Holds one shaft bearing in the side plate of a pallet shuttle.

- Side plate: 9.53 mm thick, bore Ø88, four M8 threads at ±36.8 mm both ways from the bore's centre.
- Bearing: insert type, outer ring ground to a Ø80 sphere and 18 mm wide. Its centre lies 0.5 mm inboard of the plate's inner face.
- Under load the shaft slopes 0.27°, and the ring must be able to follow. It must not creep round.
- Load: 4.2 kN vertical, 8.9 kN if one wheel of the cart hangs free. On the lift shafts the chains also pull, with up to 5.5 kN along the lane.
- Room: nothing may stand beyond the plate's outer face, where a crank turns 1 mm away. Inboard there is 20 mm. The next housing's centre is 99.3 mm away along the lane. On the other side of an axle's housing, a bulkhead stands 46 mm from the bore's centre.
- Dusty warehouse. 1,200 a year.

The sloping shaft decides the inside: a ball seat. I turn the housing from S355 hollow bar in two chuckings, the second with the seat, bored to 79.98 mm. That light squeeze keeps the ring from creeping and still lets it swivel.

The mouths are 78.4 mm, so the seat closes round the ring from both sides. The ring therefore can't be pushed straight in. Two slots milled in the flange, 80.6 mm across and 23 wide, let it enter edgeways and be swung square. They lie level with the shaft, so the vertical load meets unbroken seat. At 8.9 kN the pressure is 8,900 / (80 × 15.8) = 7.0 MPa. On a lift shaft the chains pull toward a slot, which takes 23 × 8.4 mm out of the seat. With 4.2 kN downward their 5.5 kN makes 6.9 kN, and 6,900 / (80 × 15.8 − 23 × 8.4) = 6.4 MPa, so the cut seat holds too.

The spigot is 87.96 mm in diameter and ends flush with the plate's outer face. The 10.5 mm flange is cut from 120 mm round to 90 mm square, which leaves 9 mm to the next housing and 1 mm to the bulkhead, and keeps the corners for the screws.

The part in FreeCAD (millimetres):

```python
"""Bearing housing. Flange below z = 0, spigot in the side plate above it. The insert goes in edgeways, by the slots, and is swung into its ball seat."""

from math import sqrt
import FreeCAD as App
import Part
from FreeCAD import Vector

SIDES = (-1, 1)
CLEAR = {3: 3.4, 4: 4.5, 5: 5.5, 6: 6.6, 8: 9, 10: 11}
LEAD = 0.5
SIDE_T = 9.53
BODY_X = 428
INNER_X = BODY_X - SIDE_T
BEARING_D = 80
BEARING_W = 18
BEARING_X = 427
SEAT_X, SEAT_D, MOUTH_D, LOADING_SLOT = BEARING_X - BEARING_W / 2, BEARING_D - 0.02, 78.4, (80.6, 23, 4.5)
SPIGOT_D, FLANGE_D, FLANGE_W, FLANGE_T, HOUSING_PCD = 88, 120, 90, 10.5, 104


def ring_of(pcd):
    """Four points on a bolt circle, at 45 degrees."""
    return grid(pcd / sqrt(2), pcd / sqrt(2))


def grid(w, h, x=0, y=0):
    return [(x + i * w / 2, y + j * h / 2) for i in SIDES for j in SIDES]


def drilled(shape, d, depth, points):
    """The shape with a hole of that depth at each point."""
    return shape.cut([Part.makeCylinder(d / 2, depth, Vector(x, y, -depth)) for x, y in points])


def turned(profile):
    """The solid that a closed (r, z) profile sweeps about z."""
    points = [Vector(r, 0, z) for r, z in profile]
    face = Part.Face(Part.makePolygon(points + points[:1]))
    return face.revolve(Vector(0, 0, 0), Vector(0, 0, 1), 360)


mouth, spigot = MOUTH_D / 2, (SPIGOT_D - 0.04) / 2
part = turned([(mouth + LEAD, -FLANGE_T), (FLANGE_D / 2, -FLANGE_T), (FLANGE_D / 2, 0), (spigot, 0), (spigot, SIDE_T - LEAD),
               (spigot - LEAD, SIDE_T), (mouth, SIDE_T), (mouth, LEAD - FLANGE_T)])
part = part.common(Part.makeBox(FLANGE_W, FLANGE_W, 4 * FLANGE_T, Vector(-FLANGE_W / 2, -FLANGE_W / 2, -2 * FLANGE_T)))
part = part.cut(Part.makeSphere(SEAT_D / 2, Vector(0, 0, SEAT_X - INNER_X)))

slot_l, slot_w, slot_r = LOADING_SLOT
slot = Part.makeBox(slot_l, slot_w, FLANGE_T, Vector(-slot_l / 2, -slot_w / 2, -FLANGE_T))
slot = slot.makeFillet(slot_r, [e for e in slot.Edges if e.BoundBox.ZLength > FLANGE_T / 2])
part = part.cut(slot)

part = drilled(part, CLEAR[8], FLANGE_T, ring_of(HOUSING_PCD))

result = part.removeSplitter()
Part.show(result)
```
